- Roof and sides of the housing on top of a driverless truck's tower. It carries the navigation lidar, which must see all round above it.
- Datum: the centre of the area on a floor plate, 180 mm along the truck and 240 mm across, on which the cover stands. The plate's nose runs out 19 mm further in front.
- Lidar: 0.9 kg, body 100 × 100 × 36 mm, hung under the roof with its top face 118 mm above the floor plate. M4 threads on an 80 mm square. Its round window, 70 mm across, rises through the roof.
- The lidar gives off 10 W, which has to escape.
- Separate sheet ends close front and rear up to 103 mm, which leaves a 15 mm gap under the roof. They are welded to the cover and screwed to the floor plate. They stand upright for 46 mm, then lean inward, on a line that is 16 mm in at 120 mm height.
- Indoor use, 200 a year.

Roof and two sides can be one folded sheet: laser-cut, then bent twice to a 15 mm outside radius. That needs no tooling beyond the press brake. 2 mm DC01 folds cleanly and puts the roof's underside at 118 mm with 120 mm overall.

The side edges are cut to follow the ends: upright to 46 mm, then inward. The roof comes out 148 mm long, still enough for the 100 mm lidar. A 78 mm hole leaves 4 mm round the window, with four 4.5 mm holes for the screws.

Five slanted slots in each side, 54 × 8.5 mm, open about 2,200 mm² a side for the lidar's heat. They are cut in the flat, with the rest of the outline.

CAD program (CadQuery, mm):

```python
"""Head cover. Drawn lying: Z runs along the truck, from the cover's front end, 90 mm ahead of the datum; Y is up."""

import cadquery as cq

CLEAR = {3: 3.4, 4: 4.5, 5: 5.5, 6: 6.6, 8: 9, 10: 11, 12: 13.5, 16: 17.5, 20: 22}
CAB = (180, 240, 120)
CAB_T = 2
CAB_R = 13
CAB_KNEE = 46
CAB_TAPER = 16
VENT, VENT_AT, VENT_ANGLE, VENT_PITCH, VENTS = (54, 8.5), (-8, 70), 58, 22, 5
LIDAR_HOLE = 78
LIDAR_SCREWS = 80


def mirrored(corners):
    """Corners at +X, followed by their mirror image."""
    return corners + [(-c[0], *c[1:]) for c in corners[::-1]]


def thickened(face, thickness):
    """Sheet with square edges, inward from its outer face."""
    return cq.Solid.makeSolid(face.thicken(-thickness).Shells()[0])


LEFT = (-1, 0, 0)
RIGHT = (1, 0, 0)
FAR = (0, 1, 0)
UP = (0, 0, 1)

length, half, high = CAB[0] / 2, CAB[1] / 2, CAB[2]
side = cq.Plane((0, 0, length), UP, LEFT)
top = cq.Plane((0, high, length), RIGHT, FAR)

edge = [(length, 0), (length, CAB_KNEE), (length - CAB_TAPER, high), (length - CAB_TAPER, high + 5)]
profile = cq.Workplane(side).polyline(mirrored(edge)).close().extrude(CAB[1], both=True)

envelope = (
    cq.Workplane("XY")
    .box(2 * half, high, CAB[0], centered=(True, False, False))
    .edges("|Z and >Y")
    .fillet(CAB_R + CAB_T)
    .intersect(profile)
)
outer = envelope.faces("<X or >X or >Y or %CYLINDER").vals()
sheet = cq.Workplane("XY").newObject([thickened(face, CAB_T) for face in outer]).combine()

vents = (
    cq.Workplane(side)
    .center(*VENT_AT)
    .rarray(VENT_PITCH, 1, VENTS, 1)
    .slot2D(*VENT, VENT_ANGLE)
    .extrude(CAB[1], both=True)
)
lidar = (
    cq.Workplane(top)
    .circle(LIDAR_HOLE / 2)
    .rarray(LIDAR_SCREWS, LIDAR_SCREWS, 2, 2)
    .circle(CLEAR[4] / 2)
    .extrude(-2 * CAB_T)
)

result = sheet.cut(vents).cut(lidar)
```
